This part carries a gear motor and its pinion shaft on a chain housing, and slides to tension the chain. Depths count from the housing's outer face, outward positive.

- Housing: a slot 84 mm wide and 98 mm long, the long way up. Six M8 threads at 65 mm either side, at heights -28, 0 and 28 from the slot's middle. An O-ring of 102 mm bore lies round the slot.
- Travel: 14 mm, drawn up by an M8 screw from above at depth 9.
- Shaft: two 30 x 62 x 16 bearings, starting at -22 and 88. The sprocket's hub ends at -28.
- Gearbox: face at 110; flange 132 mm square, 80 mm pilot 6 mm long, four 9 mm holes on a 145 mm circle.

The chain pulls 7.3 kN at peak, at depth -50. The gearbox reacts 304 N m, and the motor set weighs 18 kg. Slurry outside, grease inside. Forty a year.

Both bearings and the gearbox's pilot must share one axis, so this is a turned part, with both seats cut in one bore. I use a 6061-T6 billet, since 18 kg already hangs on it. The 112 mm neck is hollowed to 90 mm between the bearings.

The chain pulls outside the bearings, which stand 110 mm apart. The inner one takes 7.3 x 146 / 110 = 9.7 kN at peak, so it sits in a spigot that reaches through the slot, 1 mm short of the sprocket's hub.

The foot is 148 x 132 x 18 mm. It covers the O-ring throughout the travel and has six slots for the clamping screws. An M8 thread in its upper edge takes the draw screw; 7.3 kN on that screw is 200 MPa.

The 14 mm gearbox flange would hide the foot's screws, so its sides are notched to let screws and driver pass before the gearbox is fitted. Its four M8 threads go right through. A step at the mouth of the pilot bore takes an O-ring.

CAD program (build123d, mm):

```python
"""Motor adapter. z runs outward from the housing's middle, so the housing's outer face, where depths start, lies at z = 80; y is up.

Its oblong foot slides on that face: a screw from above draws the chain taut, and six screws in slots clamp it."""

from math import cos, radians, sin
from build123d import *

SPIGOT_FIT = 0.14
SLACKEN, TAKE_UP = 2, 12  # the motor adapter slides down to join the chain, and up to take up 2% of wear
HOUSING_R = 74
HOUSING_Z = 80
PINION_BEARING = (30, 62, 16)
PINION_BEARING_Z = (58, 168)
ADAPTER_SEAT_D, ADAPTER_D, ADAPTER_FOOT_T, ADAPTER_SCREW_X, ADAPTER_PITCH = 84, 112, 18, 65, 28
ADAPTER_CHAMBER = (90, 104, 160)  # hollow between its bearings: diameter, from and to
ADAPTER_RELIEF = (57, 88, 8.5)
DRAW_THREAD = 24
FLANGE_W, FLANGE_D, FLANGE_T, FLANGE_PCD, PILOT_D, PILOT_L = 132, 170, 14, 145, 80, 6  # size 120 servo gearbox flange
PILOT_GROOVE = (83.1, 2.7)
REDUCER_Z = 190
PITCH = {3: 0.5, 4: 0.7, 5: 0.8, 6: 1, 8: 1.25, 10: 1.5, 12: 1.75, 16: 2}
CLEAR = {3: 3.4, 4: 4.5, 5: 5.5, 6: 6.6, 8: 9, 10: 11, 12: 13.5, 16: 17}
UP = (Align.CENTER, Align.CENTER, Align.MIN)
DOWN = (Align.CENTER, Align.CENTER, Align.MAX)
CUT = Mode.SUBTRACT


def circle(pcd, count, start=0):
    return [(pcd / 2 * cos(radians(start + 360 * k / count)), pcd / 2 * sin(radians(start + 360 * k / count))) for k in range(count)]


def section(*corners):
    """The half section of a turned piece, from (diameter, z) or (diameter, z, chamfer)."""
    spots, points = [Vector(c[0] / 2, c[1]) for c in corners], []
    for k, (corner, spot) in enumerate(zip(corners, spots)):
        beside = (spots[k - 1], spots[(k + 1) % len(spots)])
        points += [spot + (other - spot).normalized() * corner[2] for other in beside] if len(corner) > 2 else [spot]
    with BuildSketch(Plane.XZ) as half:
        Polygon(*points, align=None)
    return half.sketch


def holes(plane, spots, d, depth=None):
    with Locations(plane), Locations(*spots):
        Cylinder(d / 2, depth or 2000, align=DOWN if depth else Align.CENTER, mode=CUT)


def tap_drill(d):
    return round(d - PITCH[d] + 0.01, 1)


def tapped(plane, spots, d, depth):
    """Blind threads, drilled three pitches deeper."""
    holes(plane, spots, d, depth)
    holes(plane, spots, tap_drill(d), depth + 3 * PITCH[d])


SLIDE_L = TAKE_UP + SLACKEN
ADAPTER_SLOTS = [(s * ADAPTER_SCREW_X, k * ADAPTER_PITCH) for s in (-1, 1) for k in (-1, 0, 1)]
DRAW_Z = HOUSING_Z + ADAPTER_FOOT_T / 2

seat, spigot, nose, foot = PINION_BEARING[1], ADAPTER_SEAT_D - SPIGOT_FIT, PINION_BEARING_Z[0] - 5, HOUSING_Z + ADAPTER_FOOT_T
neck, (relief_x, relief_l, relief_r), (chamber, low, high) = REDUCER_Z - FLANGE_T, ADAPTER_RELIEF, ADAPTER_CHAMBER
with BuildPart() as adapter:
    revolve(section((seat - 8, nose, 0.5), (spigot, nose, 1), (spigot, HOUSING_Z), (FLANGE_D, HOUSING_Z), (FLANGE_D, foot), (ADAPTER_D, foot),
                    (ADAPTER_D, neck), (FLANGE_D, neck), (FLANGE_D, REDUCER_Z), (PILOT_GROOVE[0], REDUCER_Z, 0.4),
                    (PILOT_GROOVE[0], REDUCER_Z - PILOT_GROOVE[1]), (PILOT_D, REDUCER_Z - PILOT_GROOVE[1], 0.4), (PILOT_D, REDUCER_Z - PILOT_L),
                    (seat, REDUCER_Z - PILOT_L, 0.5), (seat, high), (chamber, high), (chamber, low), (seat, low), (seat, PINION_BEARING_Z[0]), (seat - 8, PINION_BEARING_Z[0])), Axis.Z)
    Box(2 * HOUSING_R, FLANGE_W, REDUCER_Z, align=UP, mode=Mode.INTERSECT)
    with BuildSketch(Plane.XY.offset(neck)):
        with PolarLocations(FLANGE_W / 2, 2):
            Rectangle(FLANGE_W, FLANGE_W, align=(Align.MIN, Align.CENTER))
        with PolarLocations(relief_x, 2):
            RectangleRounded(FLANGE_W, relief_l, relief_r, align=(Align.MIN, Align.CENTER))
    extrude(amount=FLANGE_T, mode=CUT)
    with BuildSketch(Plane.XY.offset(HOUSING_Z)):
        with Locations(*ADAPTER_SLOTS):
            SlotCenterToCenter(SLIDE_L, CLEAR[8], rotation=90)
    extrude(amount=ADAPTER_FOOT_T, mode=CUT)
    holes(Plane.XY.offset(REDUCER_Z), circle(FLANGE_PCD, 4, 45), 8, FLANGE_T)
    tapped(Plane((0, FLANGE_W / 2, DRAW_Z), z_dir=(0, 1, 0)), [(0, 0)], 8, DRAW_THREAD)

result = adapter.part
```
